- Outer layer of a toy rabbit's head, one on each side; it shows the face, the eye and an ear.
- Datum: hip axis of the toy, x to the tail, y up.
- Two plain inner layers, 6 mm thick together, lie between the pair. Their top edge runs from (−115, 30) down to (−95, 18).
- All layers sit on a 3 mm neck plate, x −109 to −106, entering it from above until they rest at y 8. The notch there is 12.15 mm wide for the whole head.
- The toy may stand 130 mm high; the floor is about 45 mm below y = 0 here.
- Knock: 10 N sideways on the ear tip.
- Quantity: 3,000 a year, for dry rooms.

Twelve millimetres of head less 6 mm of inner layers leaves 3 mm for each ear plate. I cut it by laser from MDF, which gives any outline without a tool.

Face and ear are one closed curve with a corner only at the brow, about 59 × 80 mm. The ear reaches y 68.5, which keeps the toy near 114 mm high. It stays about 39 mm wide where it leaves the inner layers. A 10 N knock at the tip, with a lever of at most 50 mm, bends it at 10 × 50/(39 × 3²/6) = 8.5 MPa. I count on about 20 MPa for MDF.

A slot from below ends at y 8 and straddles the neck plate. It is 3.15 mm wide, since this joint is glued and must go together with the other layers at once. The eye is a 7 mm hole.

CAD program (build123d, mm):

```python
"""Ear plate."""

from build123d import *

SHEET = 3  # the pieces are cut free, without the bridges that keep them in the kit's sheet
GLUE_PLAY = 0.15  # glued slots are this much wider
LEAD_IN = 0.4  # radius at a slot's mouth
NECK_X = -109  # front face
NECK_BOTTOM = -10
HEAD_LAP_Y = 8
BROW = (-129, 26.5)
FACE = [(-138, 20), (-143.3, 11), (-144.3, 2), (-141, -7.3), (-131, -11.2), (-120, -10.3), (-112, -7.8)]
NAPE = [(-103.5, -2), (-98.5, 5), (-95.5, 11)]  # back of the head, below the ear
EAR = [(-89.5, 26), (-86.5, 41), (-85.8, 55), (-87, 64), (-94, 68.5), (-104, 66.2), (-116.5, 56.7), (-125.6, 42)]
EYE, EYE_D = (-130.5, 9), 7


def cut_slot(outside, end, width):
    """Cuts a slot from outside the sketch to its end, and rounds the corners of its mouth."""
    run = Vector(outside) - Vector(end)
    with Locations(Plane(end, x_dir=run, z_dir=(0, 0, 1))):
        Rectangle(run.length, width, align=(Align.MIN, Align.CENTER), mode=Mode.SUBTRACT)
    fillet(vertices().sort_by_distance(outside)[:2], LEAD_IN)


def head_layer(*back):
    """The face, and over it an ear or the crown: one curve from the brow round to the brow."""
    with BuildPart() as head:
        with BuildSketch():
            with BuildLine():
                Spline(BROW, *FACE, *NAPE, *back, BROW)
            make_face()
            neck_x = NECK_X + SHEET / 2
            cut_slot((neck_x, NECK_BOTTOM), (neck_x, HEAD_LAP_Y), SHEET + GLUE_PLAY)
        extrude(amount=SHEET, dir=(0, 0, 1))
        with Locations(EYE):
            Hole(EYE_D / 2, SHEET)
    return head.part


result = head_layer(*EAR)
```
